- A welding robot's torch cable enters its hollow tool flange from behind. This part covers the entry against spatter and dust and leads the cable in.
- Datum: rear face of the wrist's gear case; distances run backward along the flange axis.
- The flange's tail is Ø55 and sticks out 12 mm. The part holds on it without tools and turns with it, 205° each way.
- The cable's end sleeve, Ø22, has to pass through.
- Fixed neighbours: a flat cheek 36 mm from the axis on one side; on the same side, from 42 mm back, a cover 21 mm from the axis; below, a motor cover 42 mm from the axis.
- Yearly need: 1,000.

It has to stretch over a plain tail, grip it and bend with the cable, which calls for rubber. I take CR, which stands weather and brief heat better than natural rubber, and compression mould it as a simple round shape.

The mouth has a bore of 52.2 mm. On the Ø55 tail it stretches by about 5%, over some 11 mm of length, and that holds it without a clamp. Its rim is 4.4 mm thick for grip. Stretched, it is about 63 mm across, which leaves 4 mm to the cheek.

Behind the tail the boot narrows quickly to about 39 mm across, because the fixed cover begins there only 21 mm from the axis; 1.5 mm remains between them. The long neck has a wall of about 2.5 mm, so it gives with the cable. Its 32 mm bore lets the Ø22 end sleeve through, but stays open to fine dust. The boot is 72 mm long.

CAD program (CadQuery, mm):

```python
"""Cable boot. Z = 0 is the rim of the mouth, 1 mm behind the gear case's rear face; Z runs backward along the flange axis."""

import cadquery as cq

J6_REAR_BEARING = (55, 72, 9)


def turned(profile):
    """A half section of (radius, z) or (radius, z, corner radius), revolved about Z."""
    points = [p[:2] for p in profile]
    half = cq.Sketch().polygon(points + points[:1])
    for r, z, radius in (p for p in profile if len(p) == 3):
        half = half.vertices(cq.selectors.NearestToPointSelector((r, z, 0))).fillet(radius).reset()
    return cq.Workplane("XZ").placeSketch(half).revolve(360, (0, 0, 0), (0, 1, 0))


CABLE_BOOT = [
    # outside, from the mouth backward
    (30.5, 0),
    (30.2, 15, 8),
    (19.6, 38, 20),
    (18.5, 72),
    # room for the cable, back to the mouth
    (16, 72),
    (17, 37.5, 22),
    (25.9, 14.5, 5),
    (J6_REAR_BEARING[0] / 2 - 1.4, 0),
]

result = turned(CABLE_BOOT)
```
